- Closes either end of a slotted air cylinder, carries its feet and distributes its air. One design serves both ends, turned over.
- Datum: barrel end face and bore axis; x toward the slot, z up.
- Barrel: 34 mm square, bore 18, M3 threads on a 24 mm square, 3 mm air passages at x -6.5, z ±10.5, each sealed to the cap by a 3 x 1 mm O-ring.
- Inside the bore: a 1.5 mm bumper whose face lies 7.5 mm in, and a cushion tube with a 5 mm press shank, 6 mm long.
- Bands leaving the barrel: one 6 mm wide, 9 to 11.1 mm from the axis; one 6.2 mm wide at 14.5. A clamp 8 mm wide and 7.1 mm high holds both, pressed inward by an M3 screw. An M2.5 screw with a 4.5 mm head, 5 mm from the barrel, fixes the outer band to the clamp and goes in through the cap.
- Cushion needle: M3, 3.9 mm head, adjustable from outside, never able to come out.
- Outside: M5 ports; four M3 foot threads on 7 x 28 mm; a 20 mm recess for the foot's boss; two 2.5 mm holes for its pins, at x -9.5, z 7 and x 9.5, z -7.
- 8 bar, 204 N; cushion about 10.5 bar.
- Length outside the barrel up to 20 mm.
- 3,000 a year.

Most of the shape is constant along the axis, so the cap is a slice of 6063-T6 extrusion, 16.5 mm of body and 6 mm for the spigot, with the band window already in it. The window is 8.6 mm wide. The section stands 3 mm proud on the slot side, which leaves a 3.5 mm roof for the clamp's M3 thread.

- **Spigot:** turned to 17.9 mm and 6 mm long, so the bumper's face comes to 7.5 mm. Its groove squeezes a 1.5 mm O-ring by (1.5 - 1.25) / 1.5 = 17%.
- **Air:** two M5 ports on top. One reaches the cushion tube by cross drillings; the other feeds a barrel passage. The opposite passage also leads to the tube, so a turned-over cap works at the far end. Pressed 3 mm balls close the drillings' mouths. A third M5 port, in the outer end face, leads to the tube as well; M5 plugs must close every port that is not in use.
- **Needle:** a 1.2 mm bleed hole leads to its chamber. The gland's mouth is staked in to 3.2 mm over the 3.9 mm head, which keeps the needle in but admits a screwdriver.

The cap is anodised after machining.

CAD program (CadQuery, mm):

```python
"""End cap.

The origin lies on the bore's axis, in the cap's outer end face. y runs toward the barrel, whose end face lies at y = 16.5.
"""

import math
import cadquery as cq


class Holes:
    """A pattern of like holes, drilled from its spots in the given way."""

    def __init__(self, spots, way, d, depth, lead=0, tap=0, thread=0, flat=False):
        self.spots, self.way, self.d, self.depth = spots, way, d, depth
        self.lead, self.tap, self.thread, self.flat = lead, tap, thread, flat


PX, NX, PY, NY, PZ, NZ = (1, 0, 0), (-1, 0, 0), (0, 1, 0), (0, -1, 0), (0, 0, 1), (0, 0, -1)
SIDES = (-1, 1)
TAP_DRILL = {2: 1.6, 2.5: 2.05, 3: 2.5, 4: 3.3, 5: 4.2, 6: 5.0}
DRILL_POINT = 0.3  # height of a 118 degree point, in diameters
LEAD = 0.3  # lead-in chamfer of holes
BORE = 18  # sized to H9 by the extruder, and hard anodised
SQUARE = 34
HALF = SQUARE / 2
CAP_L = 16.5
SEAT_W = 6
SEAT_FOOT = math.sqrt(BORE**2 - SEAT_W**2) / 2
PASSAGE_X = -6.5
PASSAGE_Z = 10.5
CAP_SCREWS = [(x * 12, z * 12) for x in SIDES for z in SIDES]
END_CHAMFER = 0.6
CAP_X, CAP_R = 20, 6  # it stands proud on the slot side
WINDOW_W, WINDOW_X, WINDOW_R = 8.6, 16.5, 2  # the bands end in this window
FACE_D, FACE_DEEP = 20, 0.8  # centring recess
PORT_FACE_D = 12  # flat for the seal and hexagon of an M5 fitting to ISO 16030
SPIGOT_D, SPIGOT_L, SPIGOT_LEAD = BORE - 0.1, 6, 0.5
CAP_RING, CAP_RING_W = (15.5, 1.5), 2  # O-ring, squeezed 17%, and its groove
POCKET_D = 5.2
POCKET_DEEP = 0.75
PORT_X, PORT_Y, PORT_THREAD = 5.5, 10.5, 5.2  # M5 x 0.8 air ports
NEEDLE_Z = -2.5  # needle and end port, either side of the axis
AIR_D = 2.8  # cross drillings
BALL_D = 3
BALL_GRIP = 0.03
CAP_SCREW_SINK = 3.5
COVER_SCREW_Y, JACK_SCREW_Y = 11.5, 4.5
TUBE_D = 5
TUBE_BORE = 3
NEEDLE_BORE, NEEDLE_BORE_END, NEEDLE_THREAD_END, CHAMBER_END, BLEED_D = 4, 6.5, 11.5, 14, 1.2
STEM_D, STEM_TO, POINT_D, NEEDLE_L = 1.8, 9.7, 0.8, 12.7
NEEDLE_OPEN = 0.75  # set a turn and a half off its seat; fully open at three turns
SEAT_Y = CHAMBER_END + DRILL_POINT * (TAP_DRILL[3] - BLEED_D)
NEEDLE_Y = SEAT_Y - NEEDLE_OPEN - STEM_TO - (NEEDLE_L - STEM_TO) * (STEM_D - BLEED_D) / (STEM_D - POINT_D)
STAKE_D, STAKE_Y = 3.2, NEEDLE_Y - NEEDLE_OPEN  # the gland's mouth is staked over the needle's head, and stops it fully open
PUNCH_IN, PUNCH_OUT = 4.2, 5.4  # the ring that the staking punch leaves


def tapped(spots, way, size, thread, depth, lead=LEAD):
    """A pattern of metric tapped holes."""
    return Holes(spots, way, TAP_DRILL[size], depth, lead, size, thread)


CAP_SCREW_HOLES = Holes([(x, 0, z) for x, z in CAP_SCREWS], PY, 3.4, CAP_L)
CAP_SCREW_SINKS = Holes(CAP_SCREW_HOLES.spots, PY, 6, CAP_SCREW_SINK, flat=True)
FOOT_TAPS = tapped([(x * 3.5, 0, z * 14) for x in SIDES for z in SIDES], PY, 3, 5, 6)
FOOT_PINS = Holes([(s * 9.5, 0, -s * 7) for s in SIDES], PY, 2.5, 4)
END_PORT = tapped([(-PORT_X, FACE_DEEP, NEEDLE_Z)], PY, 5, 6, PORT_Y)
PORT_FACE = Holes([(-PORT_X, 0, NEEDLE_Z)], PY, PORT_FACE_D, FACE_DEEP, flat=True)
NEEDLE_GLAND = Holes([(PORT_X, FACE_DEEP, NEEDLE_Z)], PY, NEEDLE_BORE, NEEDLE_BORE_END - FACE_DEEP, LEAD, flat=True)
NEEDLE_TAP = tapped(NEEDLE_GLAND.spots, PY, 3, NEEDLE_THREAD_END - FACE_DEEP, CHAMBER_END - FACE_DEEP, 0)
BLEED = Holes([(PORT_X, CAP_L + SPIGOT_L, NEEDLE_Z)], NY, BLEED_D, CAP_L + SPIGOT_L - CHAMBER_END)
TUBE_SEAT = Holes([(0, CAP_L + SPIGOT_L, 0)], NY, TUBE_D, SPIGOT_L - 0.5, LEAD, flat=True)  # reamed
TUBE_FLOOR = Holes(TUBE_SEAT.spots, NY, TUBE_D - 0.2, SPIGOT_L, flat=True)  # the tube is pressed down to it
MAIN_WAY = Holes(TUBE_SEAT.spots, NY, TUBE_BORE, CAP_L + SPIGOT_L - PORT_Y + 1)
LINK_WAYS = Holes([(PASSAGE_X, CAP_L, s * PASSAGE_Z) for s in SIDES], NY, 2.5, CAP_L - PORT_Y + 0.5)
POCKETS = Holes(LINK_WAYS.spots, NY, POCKET_D, POCKET_DEEP, flat=True)
TOP_PORTS = tapped([(s * PORT_X, PORT_Y, HALF) for s in SIDES], NZ, 5, PORT_THREAD, 8)
DOWN_WAY = Holes(TOP_PORTS.spots[1:], NZ, AIR_D, HALF - NEEDLE_Z + 0.5)  # from the slot-side port to the needle
CROSS_WAY = Holes([(-HALF, PORT_Y, 0)], PX, BALL_D - BALL_GRIP, HALF + PORT_X + 0.3, LEAD)  # on to the cushion tube
UP_WAY = Holes([(-PORT_X, PORT_Y, -HALF)], PZ, BALL_D - BALL_GRIP, HALF + 0.3, LEAD)  # from the barrel passage that the other cap feeds
COVER_SCREW_HOLE = Holes([(CAP_X, COVER_SCREW_Y, 0)], NX, 5, CAP_X - WINDOW_X + 0.5)
JACK_TAP = tapped([(CAP_X, JACK_SCREW_Y, 0)], NX, 3, CAP_X - WINDOW_X + 1, CAP_X - WINDOW_X + 1)


def cut_holes(body, *patterns):
    """Cuts hole patterns into the body."""
    for h in patterns:
        mouth = (h.tap or h.d) / 2
        steps = [(mouth + h.lead, 0), (mouth, h.lead)] if h.lead else [(mouth, 0)]
        if h.tap and h.thread < h.depth:
            steps += [(mouth, h.thread), (h.d / 2, h.thread)]
        steps += [(steps[-1][0], h.depth), (0, h.depth + (0 if h.flat else DRILL_POINT * h.d))]
        for spot in h.spots:
            body = body.cut(turned([(0, 0), *steps], spot, h.way))
    return body


def turned(outline, spot, way):
    """The solid that an outline of (radius, height) sweeps about the axis that leaves the spot in the given way."""
    solid = cq.Workplane("XZ").polyline(outline).close().revolve(360, (0, 0, 0), (0, 1, 0)).val()
    return cq.Workplane(obj=solid.moved(cq.Plane(origin=spot, normal=way).location))


def cap_window():
    """The window, with a flat ledge either side of the band, for the clamp's feet."""
    return (
        cq.Workplane("XY")
        .box(WINDOW_X - SEAT_FOOT, CAP_L, WINDOW_W, centered=(False, False, True))
        .translate((SEAT_FOOT, 0, 0))
        .edges("|Y and >X")
        .fillet(WINDOW_R)
        .edges("|Y and <X")
        .fillet(LEAD)
        .cut(cq.Workplane("XZ").circle(BORE / 2).extrude(-CAP_L))
    )


def spigot_outline():
    """Radius and height above the cap's inner face."""
    r, root = SPIGOT_D / 2, CAP_RING[0] / 2
    low, high = (SPIGOT_L - CAP_RING_W) / 2, (SPIGOT_L + CAP_RING_W) / 2
    return [(0, 0), (r, 0), (r, low), (root, low), (root, high), (r, high), (r, SPIGOT_L - SPIGOT_LEAD), (r - SPIGOT_LEAD, SPIGOT_L), (0, SPIGOT_L)]


def cap_blank():
    """The end cap as machined, before its needle is staked in."""
    cap = (
        cq.Workplane("XY")
        .box(CAP_X + HALF, CAP_L, SQUARE, centered=(False, False, True))
        .translate((-HALF, 0, 0))
        .edges("|Y")
        .fillet(CAP_R)
        .faces("<Y")
        .chamfer(END_CHAMFER)
        .cut(cap_window())
        .union(turned(spigot_outline(), (0, CAP_L, 0), PY))
        .cut(cq.Workplane("XZ").circle(FACE_D / 2).extrude(-FACE_DEEP))
    )
    cap = cut_holes(cap, CAP_SCREW_HOLES, CAP_SCREW_SINKS, FOOT_TAPS, FOOT_PINS, PORT_FACE, COVER_SCREW_HOLE, JACK_TAP)
    cap = cut_holes(cap, TOP_PORTS, END_PORT, DOWN_WAY, CROSS_WAY, UP_WAY, MAIN_WAY, TUBE_FLOOR, TUBE_SEAT, LINK_WAYS, POCKETS)
    return cut_holes(cap, NEEDLE_TAP, NEEDLE_GLAND, BLEED)


lip, inner, outer, deep = STAKE_D / 2, PUNCH_IN / 2, PUNCH_OUT / 2, STAKE_Y - FACE_DEEP
gland = NEEDLE_GLAND.spots[0]
result = (
    cap_blank()
    .union(turned([(lip, 0), (outer, 0), (outer, deep), (lip, deep)], gland, PY))
    .cut(turned([(inner, 0), (outer, 0), ((inner + outer) / 2, deep)], gland, PY))
)
```
